We need the lower of two parallel frame plates, 52 mm apart, for a folding spray drone. Datum: midline, midway between the rotors; x aft, y outboard, both sides alike, in mm.

- Hinge pins, 16 mm: (-280, 140) and (-100, 140). A rotor lifts 210 N, 851 mm out from the rear pin.
- Each arm's lock drops a 10 mm land into this plate. Front: (-311.5, 122.5) open, (-288.2, 175.1) folded. Rear: (-3.9, 168.8) and (0.3, 137.7). Between these its 5 mm stem hangs through, sweeping round the hinge.
- The rear arm's 5 mm stop pin sweeps from (-15.9, 163.3) to (-12.8, 136.2).
- Rails, 8 ±0.35 thick, stand at y = 109, with 20 mm tabs at x = -385 and -140.
- A side block of the same stock stops each folded front arm. Its one 20 mm tab is at (-197, 137.9), turned 18.5° outward going aft.
- The skids' M5 bolts pass through into the rails at x = -363, -337, 20 and 48. Each pump hangs by four M4 screws, 44 x 40 apart, round (-275, 60). Lighter units are screwed on too.
- A tank sump, 159 x 182, drops through from x = -66 aft.

Leads and hoses must pass. Wet with chemicals. 400 a year.

The rear hinge sets the thickness. 210 N x 851 mm is 179 N m; with 2.5 mm plates the mid-planes lie 54.5 mm apart, so each takes 3.3 kN. On a 16 mm pin that is 82 MPa, which 6061-T6 bears well.

The plate is laser-cut and anodised, and the holes for hinge pins and lock lands are reamed in a jig. It is 320 mm wide at the hinges. From x = -70 it is open to the tail for the sump, with a 39 mm strip each side under the rails.

The folded front lock and both places of the rear one lie outside that outline, so a stay grows out under each lock's path. A 5.6 mm slot joins each pair of holes: the stem passes, but the 10 mm land rides on top until it finds a hole. The ends of a second slot stop the rear arm.

Tab slots are 8.6 mm wide: one side locates the rail, the other leaves room for thick stock.

CAD program (build123d, mm):

```python
"""Bottom plate."""

import math
from collections import namedtuple
from functools import cache
from build123d import *

SIDES = (-1, 1)  # left, right
UP = (0, 0, 1)
DOWN = (0, 0, -1)
CLEAR = {3: 3.4, 4: 4.5, 5: 5.5, 6: 6.4}  # ISO 273 medium, and close for M6
CLINCH = (4.2, 0.9, 6.3, 1.5)  # self-clinching nut M3: shank and body, across and high
ARM_Z, GAP, PLATE = 336, 52, 2.5  # height of the arms' axes, room between the plates, their thickness
FLOOR_Z, CEILING_Z = ARM_Z - GAP / 2, ARM_Z + GAP / 2
DECK_Z = CEILING_Z + PLATE
WEB, WEB_OVER = 8, 0.4  # thickness of rails, cross members and side blocks, and the room left for plate that comes thicker
WELL_X, WELL_Y = -70, 96  # the opening that the tank's sump drops through
PLATE_END, STRIP_Y = 103, 135
PLATE_OUTLINE = [(-472, 85), (-448, 134), (-310, 160), (-85, 160), (-50, STRIP_Y), (PLATE_END, STRIP_Y), (PLATE_END, WELL_Y), (WELL_X, WELL_Y)]
RAIL_Y = 109
RAIL_OUT = RAIL_Y + WEB / 2
RAIL_SCREWS = (-412, -305, -225, -190, -90, 90)
CROSS_X = (-426, -76, 100)
CROSS_SCREW_Y = 84
SIDE_BLOCK_FROM, SIDE_BLOCK_L, SIDE_BLOCK_SCREWS = 23, 110, (-40, 40)  # it lies along the folded front arm, and is its stop
TAB = (20, 2.3)
TAB_PLAY = 0.2
RAIL_TABS = (-385, -140)
TAB_SLOT = WEB + TAB_PLAY + WEB_OVER  # one side of a slot locates its tab, and the other has the room for thicker plate
BELLY_WINDOWS = [(-102, 57, 24, 34), (-146, 0, 32, 46), (-360, 50, 60, 64), (-449, 0, 24, 140)]  # x, y, length, width: suction hoses, battery leads, small leads, drain
HOSE_RISERS, HOSE_HOLE = [(-204, 88), (-150, 90)], 12  # where the front and the rear hose go up into the frame, and the hole of their grommets
BOARD_X = -192
FRONT_PIN, FRONT_SWEEP, FRONT_ARM, FRONT_FOLD = (-280, 140), 124.5, 570, 106  # pin, heading from the tail, length to the rotor, folding angle
REAR_PIN, REAR_SWEEP, REAR_ARM, REAR_FOLD = (-100, 140), 33.5, 851, 18  # all four fold toward the tail, the rear pair first
KNUCKLE_W = 48
PIN_D = 16
LOCK_LAND = (10, 3)
LOCK_SLOT = 5.6
LOCK_RIM = 11
LOCK_BOSS = 9
STOP_PLAY = 0.05
HORN_PLAY, BLOCK_PLAY = 0.5, 0.35  # locked, a front knuckle stands so far off its stops: the rail when open, the side block when folded
HORN_R = 36
REAR_LOCK_AT = (96, -29)
STOP_AT = (83, -27)
DOWEL_D = 5
SKID_BOLTS = ((-363, -337), (20, 48))
SHOE_TAIL = (-45, 6)
GUARD_X = -68
GUARD_SCREW = (-18, 40)
MOUNT_X = -405
CANOPY_AT = (-200, 250)
CANOPY_WALL = 2.4
CANOPY_Y = 178
CANOPY_TAPER = 6.5
CANOPY_SCREWS = [(-234, DECK_Z), (-440, FLOOR_Z)]  # x, and the face that the block stands on
BLOCK_L = (38, 28)
BLOCK_SCREWS = dict(zip(BLOCK_L, ([(0, 19), (0, 31)], [(-6, 21), (6, 21)])))
RIM_SCREW_X = 80
POST_SCREW_Y = 124
PUMP_AT = (-275, 60)
PUMP_SCREWS = (22, 20)
METER_X = -102
RECEIVER_X = -192
BOARD_HOLES = (45, 55)
Arm = namedtuple("Arm", "name side pin heading length fold spin prop valve")
ARMS = [Arm("front left", -1, FRONT_PIN, FRONT_SWEEP, FRONT_ARM, FRONT_FOLD, -1, 28, 70),  # spin: 1 is counter-clockwise from above; prop, valve: the way they point
        Arm("front right", 1, FRONT_PIN, FRONT_SWEEP, FRONT_ARM, FRONT_FOLD, 1, 58, -70),
        Arm("rear left", -1, REAR_PIN, REAR_SWEEP, REAR_ARM, REAR_FOLD, 1, -1, 168),
        Arm("rear right", 1, REAR_PIN, REAR_SWEEP, REAR_ARM, REAR_FOLD, -1, 66, -168)]


def polar(r, degrees):
    return r * math.cos(math.radians(degrees)), r * math.sin(math.radians(degrees))


def both_sides(half):
    """A closed outline from its half at +y."""
    return [*half, *((x, -y) for x, y in reversed(half))]


def arm_place(arm):
    return Pos(arm.pin[0], arm.side * arm.pin[1], ARM_Z) * Rot(0, 0, arm.side * arm.heading)


def knuckle_place(arm):
    """The knuckle is turned over where its bolts' heads would otherwise face the body."""
    return arm_place(arm) * Rot(180 * ((arm.side > 0) == (arm.pin == FRONT_PIN)), 0, 0)


def plan(place, *at):
    return point(place, *at)[:2]


def horn_angle(gap):
    """How far the horn points in toward the rail, with that gap between the two."""
    return math.degrees(math.asin((FRONT_PIN[1] - RAIL_OUT - LOCK_BOSS - gap) / HORN_R))


HORN_AT = polar(HORN_R, FRONT_SWEEP - 180 - horn_angle(HORN_PLAY))


def swung(arm, at, fold=0):
    """Where a point of the knuckle's plan lies, with the arm folded so far."""
    pin = Pos(arm_place(arm).position)
    return plan(pin * Rot(0, 0, -arm.side * fold) * pin.inverse() * knuckle_place(arm), *at, 0)


def lock_spot(arm, fold=0):
    return swung(arm, HORN_AT if arm.pin == FRONT_PIN else REAR_LOCK_AT, fold)


def point(place, *at):
    return tuple(round(v, 4) for v in (place * Pos(*at)).position)


def facing(at, along):
    """The place of something that goes in at a point, its -Z along a direction."""
    return Location(Plane(origin=at, z_dir=-Vector(along)))


def side_block_place(side):
    folded = Pos(FRONT_PIN[0], side * FRONT_PIN[1], ARM_Z) * Rot(0, 0, side * (FRONT_SWEEP - FRONT_FOLD))
    return folded * Pos(SIDE_BLOCK_FROM + SIDE_BLOCK_L / 2, -side * (KNUCKLE_W / 2 + BLOCK_PLAY + WEB / 2), 0)


def canopy_side(x):
    return CANOPY_Y + (x - CANOPY_AT[0]) * math.tan(math.radians(CANOPY_TAPER))


def canopy_block_place(x, z, side):
    """On the canopy's inner face, with +Y pointing inward."""
    return Pos(x, side * canopy_side(x), z) * Rot(0, 0, side * CANOPY_TAPER + 180 * (side > 0)) * Pos(0, CANOPY_WALL, 0)


Bore = namedtuple("Bore", "at along d depth tap ream length pitch flat", defaults=(0, 0, 0, 0, False))


def drilled(d, at, along, depth):
    return Bore(at, along, d, depth)


def reamed(size, at, along, length):
    return Bore(at, along, round(size - (0.2 if size < 13 else 0.5), 1), length + 0.6, ream=size, length=length)


@cache
def hole_shape(d, depth, size, length, flat):
    """What drill, tap and reamer take away together, from z = 0 downward."""
    top = [(size / 2, 0.02), (size / 2, -length), (d / 2, -length)] if length else [(d / 2, 0.02)]
    return Solid.revolve(Face(Wire.make_polygon([(r, 0, z) for r, z in [(0, 0.02), *top, (d / 2, -depth), (0, -depth - 0.3 * d * (not flat))]])), 360, Axis.Z)


def drill(holes):
    """Cuts a table of holes from the part that is being built."""
    tools = [facing(hole.at, hole.along) * hole_shape(hole.d, hole.depth, hole.tap or hole.ream, hole.length, hole.flat) for hole in holes]
    if tools:
        add(tools, mode=Mode.SUBTRACT)


HINGE_PINS = [plan(arm_place(arm), 0, 0, 0) for arm in ARMS]
LOCK_HOLES = [lock_spot(arm, fold) for arm in ARMS for fold in (0, arm.fold)]
SANDWICH_SCREWS = [*((x, s * RAIL_Y) for x in RAIL_SCREWS for s in SIDES), *((x, s * CROSS_SCREW_Y) for x in CROSS_X[:2] for s in SIDES),
                   *(plan(side_block_place(s), x, 0, 0) for x in SIDE_BLOCK_SCREWS for s in SIDES)]
POST_SCREWS = [(RIM_SCREW_X, s * POST_SCREW_Y) for s in SIDES]
PUMP_FIXINGS = [(PUMP_AT[0] + a * PUMP_SCREWS[0], s * PUMP_AT[1] + b * PUMP_SCREWS[1]) for s in SIDES for a in SIDES for b in SIDES]
BOARD_FIXINGS = [(BOARD_X + a * BOARD_HOLES[0], b * BOARD_HOLES[1]) for a in SIDES for b in SIDES]
METER_EAR, RECEIVER_EAR, MOUNT_SCREW = 17, 20, (-12, 22)
METER_FIXINGS, RECEIVER_FIXINGS = [(METER_X, s * METER_EAR) for s in SIDES], [(RECEIVER_X + s * RECEIVER_EAR, 0) for s in SIDES]
GUARD_FIXINGS, MOUNT_FIXINGS = ([(x + at[0], s * at[1]) for s in SIDES] for x, at in ((GUARD_X, GUARD_SCREW), (MOUNT_X, MOUNT_SCREW)))
BLOCK_FIXINGS = [[plan(canopy_block_place(x, z, s), *at, 0) for s in SIDES for at in BLOCK_SCREWS[length]] for (x, z), length in zip(CANOPY_SCREWS, BLOCK_L)]
GROMMETS = [(x, s * y) for x, y in HOSE_RISERS for s in SIDES]
BELLY_CUTS = {CLEAR[3]: METER_FIXINGS + RECEIVER_FIXINGS + BLOCK_FIXINGS[1], CLEAR[4]: SANDWICH_SCREWS + POST_SCREWS + PUMP_FIXINGS + [(SHOE_TAIL[0], s * RAIL_Y) for s in SIDES],
              CLEAR[5]: [(x, s * RAIL_Y) for pair in SKID_BOLTS for x in pair for s in SIDES], HOSE_HOLE: GROMMETS}
PIN_HOLES = [reamed(PIN_D, (*at, PLATE), DOWN, PLATE + 1.5) for at in HINGE_PINS]
BELLY_HOLES = [*PIN_HOLES, *(reamed(LOCK_LAND[0], (*at, PLATE), DOWN, PLATE + 1.5) for at in LOCK_HOLES),
               *(drilled(CLINCH[0], (*at, PLATE), DOWN, PLATE + 0.5) for at in GUARD_FIXINGS + MOUNT_FIXINGS + BOARD_FIXINGS)]


def fold_arc(arm, at):
    """The way of a point of the knuckle's plan as the arm folds."""
    return Edge.make_three_point_arc(*(swung(arm, at, arm.fold * part) for part in (0, 0.5, 1)))


def plate_flat(windows, cuts, locks=()):
    with BuildSketch() as flat:
        Polygon(*both_sides(PLATE_OUTLINE)[::-1], align=None)
        fillet(flat.vertices(), 4)
        for arm in locks:  # the stay that a lock pin rides on
            arc, pin = fold_arc(arm, HORN_AT if arm.pin == FRONT_PIN else REAR_LOCK_AT), plan(arm_place(arm), 0, 0, 0)
            sector = Wire([Edge.make_line(pin, arc @ 0), arc, Edge.make_line(arc @ 1, pin)])
            stay = Face(sector.offset_2d(LOCK_RIM))
            add(stay if stay.normal_at().Z > 0 else -stay)
            SlotArc(arc, LOCK_SLOT, mode=Mode.SUBTRACT)
            if arm.pin == REAR_PIN:
                SlotArc(fold_arc(arm, STOP_AT), DOWEL_D + 4 * STOP_PLAY, mode=Mode.SUBTRACT)
        for x, y, length, width in windows:
            with Locations(*((x, s * y) for s in SIDES)):
                RectangleRounded(length, width, 6, mode=Mode.SUBTRACT)
        for d, places in cuts.items():
            with Locations(*places):
                Circle(d / 2, mode=Mode.SUBTRACT)
        with Locations(*((x, s * (RAIL_Y + WEB_OVER / 2)) for x in RAIL_TABS for s in SIDES), *(side_block_place(s) * Pos(0, -s * WEB_OVER / 2, -ARM_Z) for s in SIDES)):
            Rectangle(TAB[0] + TAB_PLAY, TAB_SLOT, mode=Mode.SUBTRACT)
    return flat.sketch


flat = plate_flat(BELLY_WINDOWS, BELLY_CUTS, ARMS)
thickness = PLATE
holes = BELLY_HOLES
both = False

with BuildPart() as piece:
    extrude(flat, amount=thickness / (1 + both), dir=UP, both=both)
    drill(holes)

result = piece.part
```
